A toy robot wears a dark blue plate across its waist, which also carries an oval badge. Design the plate; 100,000 are needed a year. Heights y are from the floor, x from the centre line.

- It lies on the flat front of an ABS shell with 2.0 mm walls. The shell has three 2.1 mm through holes, at (±27, 124) and (0, 94).
- A ledge below ends at y = 88.3. A raised panel starts at y = 134.3.
- Two round sockets, 11.2 mm across, stand out of the shell at (±28, 107.1).
- On both sides of the plate the shell has a belt of its own, 1.5 mm high, from y = 101.0 to 115.6. It is cut back to the plate's outline, with 0.05 mm to spare.
- The badge is an oval of 45.2 × 13.6 mm whose ends are cut straight, 6.0 mm high, with its middle at (0, 121.6). Two pegs of 2.0 mm, 2.4 mm long, stand on its back at x = ±12. Its back must lie 4.2 mm in front of the shell.
- A belt line should show in relief between the sockets.
- It sees only handling and falls, and must not come off.

The plate is a coloured skin with a raised seat, so I mould it in ABS, which cements well to the shell.

The sheet is 1.8 mm thick and runs from y = 88.4 to 131.4. It is 26.4 mm wide at the foot and 64.4 mm at the top. Its edges curve in round the sockets with about 0.1 mm to spare.

Three 2.0 mm pegs, 2.8 mm long, pass through the shell's wall and place the plate while the cement sets.

The badge needs its seat 4.2 mm out. A solid block of that height would sink on its face, so the oval seat is hollow from behind and keeps a 1.8 mm floor. Two 2.1 mm holes take the badge's pegs. The belt stands 0.6 mm proud and is hollowed by the same amount, again for an even wall.

The part in build123d (millimetres):

```python
"""Waist plate. Lies on z = 0; y is the body's height."""

import math
from build123d import *

THIN = 1.5  # rim left round the hollow behind the belt
DRAFT = 1.0
SEAT = 0.05  # on each side of a cemented seat
PEG = 2.0  # locating pegs
CHEST_DEPTH = 38.3
SOCKET = (28.0, 107.1, 11.2, 43.6)  # x, y, diameter, distance of its end from the robot's middle (as all depths here)
WAIST_PLATE = [(13.2, 88.4), (13.2, 100.7), (22.9, 100.7), (22.1, 107), (23.6, 111.4), (28.3, 113.2), (28.3, 115.9), (32.2, 115.9), (32.2, 131.4)]
WAIST_FACE, WAIST_PEGS = 40.1, [(-27.0, 124.0), (27.0, 124.0), (0.0, 94.0)]
WAIST_BAND = 0.6  # the belt stands proud of the plate
BADGE_Z = 121.6
BADGE_SIZE = (45.2, 13.6, 6.0)
BADGE_PEG = 12.0
BADGE_SEAT = 42.5


def level(z=0.0):
    return Plane.XY.offset(z)


def both(half):
    """A whole outline from its half at +x."""
    return [*half, *((-p[0], *p[1:]) for p in reversed(half))]


def outline(points, inset=0.0):
    """A sketch through corners (u, v) or (u, v, radius), drawn in by inset."""
    if sum(a[0] * b[1] - a[1] * b[0] for a, b in zip(points, [*points[1:], points[0]])) < 0:
        points = points[::-1]
    corners = []
    for before, here, after in zip([points[-1], *points], points, [*points[1:], points[0]]):
        p = Vector(*here[:2])
        u, v = (p - Vector(*before[:2])).normalized(), (Vector(*after[:2]) - p).normalized()
        turn = math.atan2(u.cross(v).Z, u.dot(v))
        inward = Vector(-u.Y - v.Y, u.X + v.X).normalized()
        p += inward * (inset / math.cos(turn / 2))
        r = here[2] if len(here) > 2 else 0
        if r:
            r = max(r - inset * math.copysign(1, turn), min(r, 1.3))
            run = r * math.tan(abs(turn) / 2)
            corners.append((p - u * run, p + inward * math.copysign(r / math.cos(turn / 2) - r, turn), p + v * run))
        else:
            corners.append((p,))
    edges = []
    for corner, following in zip(corners, [*corners[1:], corners[0]]):
        if len(corner) == 3:
            edges.append(Edge.make_three_point_arc(*corner))
        if (corner[-1] - following[0]).length > 1e-6:
            edges.append(Edge.make_line(corner[-1], following[0]))
    return Face(Wire(edges))


def disc(d, u=0.0, v=0.0):
    return Pos(u, v) * Face(Wire.make_circle(d / 2))


def prism(plane, sketch, depth, draft=DRAFT):
    """The sketch (or list of corners) extruded from the plane; it narrows by the draft as it goes."""
    sketch = sketch if isinstance(sketch, Face) else outline(sketch)
    way = Vector(0, 0, math.copysign(1, depth))
    solid = extrude(sketch, depth, Axis.Z.direction, mode=Mode.PRIVATE).solid()
    if draft:
        sides = [f for f in solid.faces() if abs(f.normal_at().Z) < 0.5]
        solid = solid.draft(sides, Plane((0, 0, 0), z_dir=way), draft)
    return plane.location * solid


def pad(plane, sketches, depth, draft=DRAFT, mode=Mode.ADD):
    """Feature: extrudes one sketch or several, with draft."""
    several = isinstance(sketches, list) and not isinstance(sketches[0], tuple)
    sketches = [s if isinstance(s, Face) else outline(s) for s in (sketches if several else [sketches])]
    if draft:
        add([prism(plane, s, depth, draft) for s in sketches], mode=mode)
    else:
        extrude([plane.location * s for s in sketches], depth, plane.z_dir, mode=mode)


def pocket(plane, sketches, depth, draft=DRAFT):
    pad(plane, sketches, depth, draft, Mode.SUBTRACT)


def twins(points):
    """Points at +x with their mirror images."""
    return [(side * p[0], *p[1:]) for p in points for side in (1, -1)]


def discs(d, points):
    return [disc(d, *p[:2]) for p in points]


def badge_outline(inset=0.0):
    """The oval with cut ends, about its middle."""
    x, high, end = (BADGE_SIZE[0] / 2 - inset, BADGE_SIZE[1] / 2 - inset, BADGE_SIZE[2] / 2 - inset * 0.8)
    return Face(Wire([Edge.make_three_point_arc((x, end), (0, high), (-x, end)), Edge.make_line((-x, end), (-x, -end)),
                      Edge.make_three_point_arc((-x, -end), (0, -high), (x, -end)), Edge.make_line((x, -end), (x, end))]))


thick, seat = WAIST_FACE - CHEST_DEPTH, BADGE_SEAT - CHEST_DEPTH
with BuildPart() as plate:
    pad(level(), both(WAIST_PLATE), thick, 0)
    pad(level(thick), both(WAIST_PLATE[2:5]), WAIST_BAND, 0)
    pocket(level(), outline(both(WAIST_PLATE[2:5]), THIN), WAIST_BAND, 0)  # keeps the wall even
    pocket(level(), discs(SOCKET[2] + 0.2, twins([SOCKET])), seat, 0)
    pad(level(thick), Pos(0, BADGE_Z) * badge_outline(-0.2), seat - thick, 3)
    pocket(level(), Pos(0, BADGE_Z) * badge_outline(1.6), seat - thick, 3)
    pocket(level(), discs(PEG + 2 * SEAT, twins([(BADGE_PEG, BADGE_Z)])), seat, 0)
    pad(level(), discs(PEG, WAIST_PEGS), -2.8, 0)

result = plate.part
```
